A mechanical right hand needs a bracket that holds its thumb at a slant in front of the palm. Datum: wrist post axis, x toward the thumb side, y toward the back of the hand, z up from the shelf; mm.

- Palm: a flat face at y 16, with the bracket in front. M3 × 6 screws come through it, 4 mm proud, at x/z 27.8/129.2 and 21/125.6. Two 2 mm dowels stand 3 proud at 21/130.6 and 26.2/124.2.
- Thumb bar: 12 wide, root pin at (60.5, −26, 156.5), running down along (−0.56, 0.37, −0.74). Its back lies 2 from the pin's axis and faces (0.82, 0.38, −0.42). M2.5 threads: 22 and 47 from the pin. The thumb's own drive swings in front of the bar, on its centre line: keep clear of a space 14 wide from 1 in front of the pin's axis, and 16 wide from 3.
- Keep clear of the index drive, 16 wide, centred on a line through x 32, z 198 that leans 7.5° toward the thumb. It reaches 64.5 below that point. Its two leads, 3.2 thick, drop from it and run forward past (27, 7, 134) and (16, 5.5, 132).
- 1 N carried at the thumb's tip, 63 beyond the pin. When the thumb is stopped by something, its drive stalls at 0.72 N m and presses there with 11 N.
- 20 a year.

Two flat faces have to be joined at 67° (the cosine is 0.38), close beside a moving drive. One milled piece of 7075 aluminium, nickel plated, does it without a joint of its own.

A plate 4.5 mm thick lies on the thumb bar's back. Its two screw heads are sunk to leave 2 mm under them. From its edge a wedge runs to the palm and ends in the slanted seat, which is cut on an angle plate.

The seat has two M3 threads, 5 mm deep, only 7.7 mm apart. The load acts about 124 mm away, so a screw sees roughly 124 / 7.7 = 16 N from the carried load, and 11 × 124 / 7.7 = 177 N when the thumb's drive stalls. An M3 screw bears over 1000 N, so both are safe. Two dowel holes of 2.03 mm slip over the dowels and set the angle.

The wedge is cut back to 8.4 mm from the index drive's centre line, 0.4 mm clear of it. A fine vee runs along the crest, and two blind holes enter from the top.

The part in OpenSCAD (millimetres):

```openscad
/*
Thumb mount: a plate for the thumb bar, and a wedge that is dowelled and screwed to the palm plate.

Built in the thumb's frame: origin on the bar's root pin, x along that pin, y toward the bar's back, z toward the thumb's tip.
The index frame lies likewise on the index finger, with its origin at (32, 14, 198) from the wrist post's datum.
*/

$fn = 96;
eps = 0.01;

LEAD_IN = 0.3;
REAM_STOCK = 0.15;
OUTER_Y = 14;
INDEX_AT = [32, OUTER_Y, 198];
INDEX_LEAN = [7.5, 0, 0];  // fan, pitch, roll
THUMB_AT = [60.5, -26, 156.5];
THUMB_LEAN = [37, 22, -65.5];
DOWEL_HOLE = 2.03;
EYE_R = 2;
WIDTH = 12;
BACK = EYE_R;
BAR_SCREWS = [-22, -47];
BLOCK = 16;
SCREW_GRIP = 2;  // under the screws' heads
SPOT_D = 5.2;
MOUNT_SCREWS = [[27.8, 129.2], [21, 125.6]];  // as [x, z]
MOUNT_DOWELS = [[21, 130.6], [26.2, 124.2]];
DOWEL_DEPTH = [3.1, 3.6];  // reamed and drilled; the dowels sit tight in the palm plate and slip into the mount
MOUNT_BACK = 6.5;
MOUNT_PLATE = [-51.5, -16.5];
MOUNT_EDGE_R = 3;
MOUNT_SECTION = [[-6.2, MOUNT_BACK], [-9, MOUNT_BACK], [-24, 3.4], [-38, -2], [-38, -5.3], [-10, -5.3], [-6.2, 0.5]];  // thumb frame, [x, y]
MOUNT_TOE = -9;  // a pad on its front widens the seat
MOUNT_TOE_X = -16;
MOUNT_TOE_Z = -45;
MOUNT_SIDE = [[-6, -27.6], [-39, -33.9], [-39, -66], [-26, -66], [-6, MOUNT_PLATE[0]]];  // thumb frame, [x, z]
MOUNT_EAR_R = 4;
MOUNT_SEAM = 0.3;  // plate and wedge are one piece, their seam a fine vee along the crest
MOUNT_HOLES = [[-16.5, -0.6, 6, -37.5], [-23.3, -1.2, 4, -35.5]];  // x, y, diameter, floor z
INDEX_ROOM = 8.4;  // the mount gives way to the index drive and its leads; index frame
INDEX_ROOM_FLOOR = [[-4.5, -66.5], [-10, -70.5]];
BASE_D = 160;
CLEAR = 2.7;  // for the M2.5 bar screws
PITCH = 0.5;  // of the M3 mount screws
MOUNT_TAP = [5, 6.2];

half = WIDTH / 2;
side = MOUNT_SECTION[0][0];
heel = MOUNT_SECTION[4][0];
front = MOUNT_SECTION[4][1];
bottom = MOUNT_SIDE[2][1];
CREST_X = MOUNT_SECTION[1][0];
CREST_TOP = MOUNT_SIDE[0][1] + (MOUNT_SIDE[1][1] - MOUNT_SIDE[0][1]) * (CREST_X - MOUNT_SIDE[0][0]) / (MOUNT_SIDE[1][0] - MOUNT_SIDE[0][0]);

// A side view (y, z) extruded from x0 to x1.
module across(x0, x1) {
    translate([x0, 0, 0]) rotate([90, 0, 90]) linear_extrude(x1 - x0) children();
}

// A front view (x, z) extruded from y0 to y1.
module through(y0, y1) {
    translate([0, y1, 0]) rotate([90, 0, 0]) linear_extrude(y1 - y0) children();
}

module upright(z0, z1) {
    translate([0, 0, z0]) linear_extrude(z1 - z0) children();
}

// Holes run along +z from the origin, and start a little before it by "over".
module bore(d, depth, over = 0) {
    translate([0, 0, -over]) cylinder(d = d, h = depth + over);
}

module countersink(d, depth = LEAD_IN) {
    over = 0.1;
    translate([0, 0, -over]) cylinder(r1 = d / 2 + depth + over, r2 = d / 2, h = depth + over);
}

// A blind thread, with the core hole running on beyond it.
module tapped(d, depths) {
    bore(d, depths[0], eps);
    bore(d - PITCH, depths[1], eps);
}

// A blind reamed hole with a lead-in, the drilled one running on beyond it.
module reamed(d, depths) {
    bore(d, depths[0], eps);
    bore(round(d * 10) / 10 - REAM_STOCK, depths[1], eps);
    countersink(d);
}

module digit_frame(at, lean) {
    translate(at) rotate([0, lean[0], 0]) rotate([lean[1], 0, 0]) rotate([0, 0, lean[2]]) children();
}

// From the wrist post's datum into the thumb's frame.
module to_thumb() {
    rotate([0, 0, -THUMB_LEAN[2]]) rotate([-THUMB_LEAN[1], 0, 0]) rotate([0, -THUMB_LEAN[0], 0])
        translate(-THUMB_AT) children();
}

// Places of the front view, on the face where the thumb's mount meets the palm plate.
module on_seat(places) {
    to_thumb() for (p = places)
        translate([p[0], OUTER_Y + BACK, p[1]]) rotate([90, 0, 0]) children();
}

// The section of the vee along the mount's crest, in a face at this level.
module seam(level) {
    polygon([
        [CREST_X, level - MOUNT_SEAM],
        [CREST_X + 1, level - MOUNT_SEAM + 1],
        [CREST_X - 1, level - MOUNT_SEAM + 1]
    ]);
}

module room() {
    high = INDEX_ROOM_FLOOR[0];
    low = INDEX_ROOM_FLOOR[1];
    across(-BASE_D, INDEX_ROOM)
        polygon([[BASE_D, 0], [BASE_D, high[1]], high, low, [-BASE_D, low[1]], [-BASE_D, 0]]);
}

module plate() {
    width = half - side;
    thick = MOUNT_BACK - BACK;
    intersection() {
        // only the outer back edge is rounded
        upright(MOUNT_PLATE[0], MOUNT_PLATE[1]) intersection() {
            translate([side, BACK]) square([width, thick]);
            offset(r = MOUNT_EDGE_R)
                translate([side, BACK - MOUNT_EDGE_R]) square([width - MOUNT_EDGE_R, thick]);
        }
        through(-BLOCK, BLOCK) hull() {
            translate([side, MOUNT_PLATE[0]]) square([width, 1]);
            for (x = [side + MOUNT_EAR_R, half - MOUNT_EAR_R])
                translate([x, MOUNT_PLATE[1] - MOUNT_EAR_R]) circle(MOUNT_EAR_R);
        }
    }
}

module wedge() {
    difference() {
        intersection() {
            union() {
                upright(bottom, 0) {
                    polygon(MOUNT_SECTION);
                    // runs into the plate
                    translate([side - 1, BACK]) square([1 + eps, MOUNT_BACK - BACK]);
                }
                upright(bottom, MOUNT_TOE_Z)
                    translate([heel, MOUNT_TOE]) square([MOUNT_TOE_X - heel, front - MOUNT_TOE + eps]);
            }
            through(-BLOCK, BLOCK) polygon(MOUNT_SIDE);
        }
        // the seat on the palm plate
        to_thumb() translate([-BASE_D, OUTER_Y + BACK, 0]) cube(2 * BASE_D);
        to_thumb() digit_frame(INDEX_AT, INDEX_LEAN) room();
    }
}

difference() {
    union() {
        wedge();
        plate();
    }
    upright(bottom, 0) seam(MOUNT_BACK);
    through(-BLOCK, BLOCK) seam(CREST_TOP);
    for (z = BAR_SCREWS) {
        translate([0, BACK, z]) rotate([-90, 0, 0]) bore(CLEAR, BLOCK, eps);
        translate([0, BACK + SCREW_GRIP, z]) rotate([-90, 0, 0]) bore(SPOT_D, BLOCK);
    }
    for (h = MOUNT_HOLES)
        translate([h[0], h[1], h[3]]) bore(h[2], BLOCK);
    on_seat(MOUNT_SCREWS) tapped(3, MOUNT_TAP);
    on_seat(MOUNT_DOWELS) reamed(DOWEL_HOLE, DOWEL_DEPTH);
}
```
